This shaft couples a gearmotor to a rover's wheel, and leads three 1.1 mm wires out to a servo in that wheel. Distances run outward from the motor's face.

| Neighbour | Place, mm |
|---|---|
| Motor shaft, 5.98 mm, with a 2 mm cross hole | ends at 9; hole at 3.3 |
| Thrust washer | 0 to 0.8 |
| Bearing 12 x 21 x 5 | 5.5 to 10.5 |
| Slip ring, 10 mm bore, wires at its outer end | 10.5 to 17 |
| Bearing 10 x 19 x 5 | 22.5 to 27.5 |
| Lip seal, 10 mm | 28 to 31 |
| Wheel hub, 10 mm bore, with a 3 mm cross pin and a set screw | 36 to 48; both at 39.5 |

A 2 x 1 mm magnet must pass a fixed switch at 3.3. The wires are already on the slip ring when the outer bearing goes on. Bearings are set in retaining compound. Loads: 4 N m of torque, and 100 N across the shaft at 70. Water reaches the seal. Six a year.

The wires must pass under a bearing and a seal, so the shaft has to be hollow there. A 4 mm bore runs from the motor's socket to 35.5 mm. Radial holes of 3.5 mm let the wires in at 20.3, between slip ring and bearing, and out at 33.5, between seal and hub.

The outer bearing must slip over wires already in place. A groove 3.5 mm wide and 1.5 deep, from the outer hole to the shaft's end, holds the three side by side meanwhile.

I turn it from 303 stainless, which cuts cleanly and stands water under a rubbing seal. At the outer hole the knock gives 3.65 N m on about 60 mm³, or some 60 MPa, which is low for this steel.

A 14 mm collar, 4.5 mm long, takes motor pin and magnet and gives the first bearing a shoulder. Journals are 0.02 mm under size, for the compound. A flat 0.6 mm deep seats the hub's set screw.

The model, in build123d:

```python
"""Wheel shaft. Cross pins tie it to motor and hub. The slip ring's wires dive into its bore, pass under bearing and seal, and come out potted, short of the hub.
They lie in the groove while the bearing, and the seal on a fitting sleeve, go over the shaft's end."""

from build123d import *

PLATE_T = 3
LEAD_IN = 0.4
JOURNAL_PLAY, GLUE_GAP = 0.02, 0.05  # room for retaining compound in a bearing, and round what is potted in
BOX_X1 = 234
LID_T = PLATE_T
MOTOR_SHAFT_D = 6
MOTOR_SHAFT_L = 9
HOUSING_L = 21
MOTOR_X = BOX_X1 - LID_T - HOUSING_L
COLLAR_BEARING, WHEEL_BEARING = (12, 21, 5), (10, 19, 5)  # 6801, 6800
COLLAR_D, COLLAR_Z, COLLAR_END, MOTOR_PIN, MOTOR_PIN_Z = 14, 1, 5.5, (2, 14), 3.3
SLIP_RING_Z = COLLAR_END + COLLAR_BEARING[2]
INDEX_MAGNET = (2, 1)
WIRE_BORE = 4
WIRE_HOLE = 3.5
WIRE_HOLE_ZS = (20.3, 33.5)
SHAFT_FLAT, SHAFT_FLAT_L = 0.6, 7
WIRE_GROOVE_DEPTH = 1.5  # from the outer wire hole to the shaft's end
HUB_SCREW_X = 249.5
HUB_PILOT_L = 2
HUB_PIN = (3, 18)
DISC_X = 256
BASE = (Align.CENTER, Align.CENTER, Align.MIN)
RADIAL = Rot(-90, 0, 0)


def turned(steps):
    """Half section about z from (diameter, z) corners."""
    with BuildSketch(Plane.XZ) as section:
        Polygon(*[(d / 2, z) for d, z in steps], align=None)
    return section.sketch


SHAFT_END, SHAFT_SOCKET_END, SHAFT_BORE_END, HUB_PIN_Z = DISC_X + HUB_PILOT_L - MOTOR_X, MOTOR_SHAFT_L + 0.5, WIRE_HOLE_ZS[1] + WIRE_BORE / 2, HUB_SCREW_X - MOTOR_X
COLLAR_JOURNAL_D, SHAFT_D = COLLAR_BEARING[0] - JOURNAL_PLAY, WHEEL_BEARING[0] - JOURNAL_PLAY
WHEEL_SHAFT_OUTSIDE = [(COLLAR_D, COLLAR_Z), (COLLAR_D, COLLAR_END), (COLLAR_JOURNAL_D, COLLAR_END), (COLLAR_JOURNAL_D, SLIP_RING_Z - LEAD_IN),
                       (COLLAR_JOURNAL_D - 2 * LEAD_IN, SLIP_RING_Z), (SHAFT_D, SLIP_RING_Z), (SHAFT_D, SHAFT_END - 2 * LEAD_IN), (SHAFT_D - 2 * LEAD_IN, SHAFT_END)]
WHEEL_SHAFT_INSIDE = [(MOTOR_SHAFT_D + 2 * LEAD_IN, COLLAR_Z), (MOTOR_SHAFT_D, COLLAR_Z + LEAD_IN), (MOTOR_SHAFT_D, SHAFT_SOCKET_END)]
MAGNET_FLOOR = COLLAR_D / 2 - INDEX_MAGNET[1] - 0.1

with BuildPart() as shaft:
    revolve(turned([*WHEEL_SHAFT_OUTSIDE, (0, SHAFT_END), (0, SHAFT_BORE_END), (WIRE_BORE, SHAFT_BORE_END), (WIRE_BORE, SHAFT_SOCKET_END), *WHEEL_SHAFT_INSIDE[::-1]]), Axis.Z)
    with Locations((0, SHAFT_FLAT - WHEEL_BEARING[0] / 2, HUB_PIN_Z)):
        Box(COLLAR_D, COLLAR_D, SHAFT_FLAT_L, align=(Align.CENTER, Align.MAX, Align.CENTER), mode=Mode.SUBTRACT)
    with Locations(*[Pos(0, 0, z) * RADIAL for z in WIRE_HOLE_ZS]):
        Cylinder(WIRE_HOLE / 2, COLLAR_D, align=BASE, mode=Mode.SUBTRACT)
    with Locations((0, WHEEL_BEARING[0] / 2 - WIRE_GROOVE_DEPTH, WIRE_HOLE_ZS[1])):
        Box(WIRE_HOLE, COLLAR_D, SHAFT_END, align=(Align.CENTER, Align.MIN, Align.MIN), mode=Mode.SUBTRACT)
    with Locations(Pos(0, MAGNET_FLOOR, MOTOR_PIN_Z) * RADIAL):
        Cylinder(INDEX_MAGNET[0] / 2 + GLUE_GAP, COLLAR_D, align=BASE, mode=Mode.SUBTRACT)
    for (d, _), z in ((MOTOR_PIN, MOTOR_PIN_Z), (HUB_PIN, HUB_PIN_Z)):
        with Locations(Plane.YZ * Pos(0, z)):
            Hole(d / 2)

result = shaft.part
```
